- Inside a robot's arm a toothed belt runs between two pulleys on fixed axes. This part holds the wheel that presses on the belt's back and sets its tension.
- Datum: the arm's middle line is y 0; the part hangs under a milled pad, 18 mm wide, from y −29 to 25.
- Pad threads: M4 at y −6 and −22.
- Wheel: Ø30, on an M5 screw, at y 26.7 with the belt just taut; its middle runs 23.5 mm below the pad.
- Adjustment: 6 mm along y, made from below with a key.
- Load: belt tension up to 150 N, bent by 28° at the wheel, so about 70 N along y.
- Room: 8 mm high under the pad, plus screw heads.
- Quantity 1,200 a year, dry air.

Moving the wheel by 6 mm takes up about 2.8 mm of belt, so a plain sliding plate is enough. I cut it by laser from 6 mm S235, 20 × 68 mm, tap one hole and zinc plate it.

Thickness comes from the wheel's screw: its M5 thread engages over 5 of the 6 mm, which is one diameter. Bending is slight. 70 N, 20.5 mm below the middle of the plate's thickness, is 1.4 N m, and across a slot, where 15.5 mm of width is left, that makes about 15 MPa.

Two slots 4.5 mm wide lie in line along y, each with 6 mm of travel. They guide the plate as it slides, so the wheel can't swing out of line. 5.5 mm of metal stays between them. Screw heads bear on the slots from below, and hardened washers under them keep the soft steel from being dented.

The model, in OpenSCAD:

```openscad
// Idler plate.

$fn = 96;

ARM = 275;
CLEAR_M4 = 4.5;
BELT_PITCH = 5;
BELT_BACK = 1.17;
J2_PULLEY_TEETH = 40;
J2_BELT_TEETH = 151;
IDLER_D = 30;
IDLER_X = -213;

function pitch_radius(teeth) = teeth * BELT_PITCH / (2 * PI);

// A wheel is x, y and pitch radius, negative where the belt's back bears.
// The setting is the idler's distance from the line between the pulleys' axes.
function wheels(setting) = [
    [0, 0, pitch_radius(J2_PULLEY_TEETH)],
    [ARM, 0, pitch_radius(J2_PULLEY_TEETH)],
    [-IDLER_X, -setting, -IDLER_D / 2 - BELT_BACK]
];

// Heading and length of the run from wheel a to wheel b.
function run(a, b) =
    let (x = b[0] - a[0], y = b[1] - a[1], dr = a[2] - b[2], far = norm([x, y]))
    [atan2(y, x) - asin(dr / far), sqrt(far * far - dr * dr)];

// The angle turned at a wheel, clockwise positive, with the sign of its radius.
function wrap(turn, r) =
    let (full = 360 * sign(r))
    turn - full * floor(turn / full);

// The length of the belt's way, clockwise from its first pulley.
function way(setting) =
    let (
        w = wheels(setting),
        runs = [for (i = [0:2]) run(w[i], w[(i + 1) % 3])],
        parts = [for (i = [0:2])
            let (next = (i + 1) % 3, r = w[next][2])
            runs[i][1] + r * wrap(runs[i][0] - runs[next][0], r) * PI / 180]
    )
    parts[0] + parts[1] + parts[2];

// The setting at which a belt just fits.
function tight(slack = 45, taut = 10, steps = 40) =
    let (middle = (slack + taut) / 2)
    steps == 1 ? middle
    : way(middle) < J2_BELT_TEETH * BELT_PITCH ? tight(middle, taut, steps - 1)
    : tight(slack, middle, steps - 1);

IDLER_Y = tight();
IDLER_PLATE = [20, 68, 6];
IDLER_PLATE_Y = 1.5;
IDLER_SCREWS_Y = [-6, -22];
IDLER_ADJUST = 6;

wide = IDLER_PLATE[0];
long = IDLER_PLATE[1];
t = IDLER_PLATE[2];
corner_r = 4;
idler_hole_r = 2.5;

module rounded_rectangle(size, r) {
    offset(r = r)
        square([size[0] - 2 * r, size[1] - 2 * r], center = true);
}

module slot(travel, d) {
    hull()
        for (y = [-travel / 2, travel / 2])
            translate([0, y])
                circle(d = d);
}

linear_extrude(height = t)
    difference() {
        translate([0, IDLER_PLATE_Y])
            rounded_rectangle([wide, long], corner_r);
        for (y = IDLER_SCREWS_Y)
            translate([0, y])
                slot(IDLER_ADJUST, CLEAR_M4);
        translate([0, IDLER_Y])
            circle(r = idler_hole_r);
    }
```
